I'd like all the control electronics of a mower built up on the bench and put in as one unit. Your part is what they sit on. It hangs upright against a steel wall inside a sheltered, ventilated box, on three M6 screws put in from the wall's far side. Heights are from the ground, widths from the middle: 0 at 531, and ±40 at 413.

It carries two motor controllers (116 × 78 mm, 480 g, ears 150 long overall, M5 holes 136 apart), a control board (136 × 96 mm, six M3 holes in two rows 86 apart, at 63 mm spacing), and a receiver and a tilt sensor (56 × 30 mm, ears 90 long, M5 holes 76 apart). The sensor must stand upright.

Lead grommets on the wall leave 455 mm between them, and another ends at 394 below. The unit comes in through an opening 540 wide and 150 high. The engine shakes everything. 500 a year.

Three units side by side set the width: two controllers at 150 mm over their ears and the 136 mm board make 436 mm. With gaps of 7 mm between them and 1 mm at each edge the tray comes to 452 mm and fits between the grommets. The receiver and the tilt sensor go above the controllers. At 143 mm high the tray passes the 150 mm opening.

It is a flat sheet of 1.5 mm galvanised DX51D, cut by laser. In a sheltered box the zinc is protection enough, so it needs no paint. It needs no bends either, but the wall behind supports it in one direction only. On the three screws of the brief alone, each 480 g controller hangs 110 mm beyond the nearest. On a strip 143 mm high and 1.5 mm thick (19 N/mm) it then swings at about 32 Hz, which the engine passes at every start on its way to 47 Hz, and the tray's ends knock against the wall. So the tray takes a further M6 screw at each end, ±217 from the middle at a height of 425, beside the controller and below its ear. With the controller between screws, 110 mm from one and 67 mm from the other, the same strip gives 83 N/mm and about 66 Hz, which the engine doesn't reach. I ask the wall's designer for two more 6.6 mm holes at these places, and for two more screws like the other three.

The tray's own fasteners are pressed into the sheet, so nothing has to be held from behind: five 8.7 mm holes for clinch nuts M6, eight 5 mm holes for studs M5 and six 4.2 mm holes for the board's stand-offs. The board has a row of posts down its middle as well as at its ends, which stiffens it against the engine's shaking. The corners have an 8 mm radius, to pass the opening without snagging leads.

CAD program (FreeCAD, mm):

```python
"""Electrics tray."""

import FreeCAD as App
import Part
from FreeCAD import Vector

SIDES = -1, 1
SKIN = 1.5
TRAY_HALF, TRAY_BOTTOM, TRAY_TOP = 226, 402, 545
TRAY_SCREWS = [(0, 531), (-40, 413), (40, 413), (-217, 425), (217, 425)]  # the last two keep the controllers from swinging
BOARD_Z = 472
BOARD_HOLES = (126, 86)
DRIVER_Y = 150
DRIVER_Z = 455
DRIVER_STUDS = 136
SMALL_Y, SMALL_Z, SMALL_STUDS = 140, 524, 76  # tilt sensor and receiver
CLINCH_HOLE, STUD_HOLE, STANDOFF_HOLE = 8.7, 5, 4.2  # self-clinching nut M6, stud M5 and stand-off M3
TRAY_STUDS = [(side * y + way * span / 2, z) for y, z, span in ((DRIVER_Y, DRIVER_Z, DRIVER_STUDS), (SMALL_Y, SMALL_Z, SMALL_STUDS)) for side in SIDES for way in SIDES]
BOARD_POSTS = [(dy * BOARD_HOLES[0] / 2, BOARD_Z + dz * BOARD_HOLES[1] / 2) for dy in (-1, 0, 1) for dz in SIDES]

tray = Part.makeBox(2 * TRAY_HALF, TRAY_TOP - TRAY_BOTTOM, SKIN, Vector(-TRAY_HALF, TRAY_BOTTOM, 0))
tray = tray.makeFillet(8, [e for e in tray.Edges if abs(e.Length - SKIN) < 1e-6])

holes = []
for places, hole in ((TRAY_SCREWS, CLINCH_HOLE), (TRAY_STUDS, STUD_HOLE), (BOARD_POSTS, STANDOFF_HOLE)):
    for x, y in places:
        holes.append(Part.makeCylinder(hole / 2, SKIN + 2, Vector(x, y, -1)))
tray = tray.cut(holes)

result = tray
Part.show(result)
```
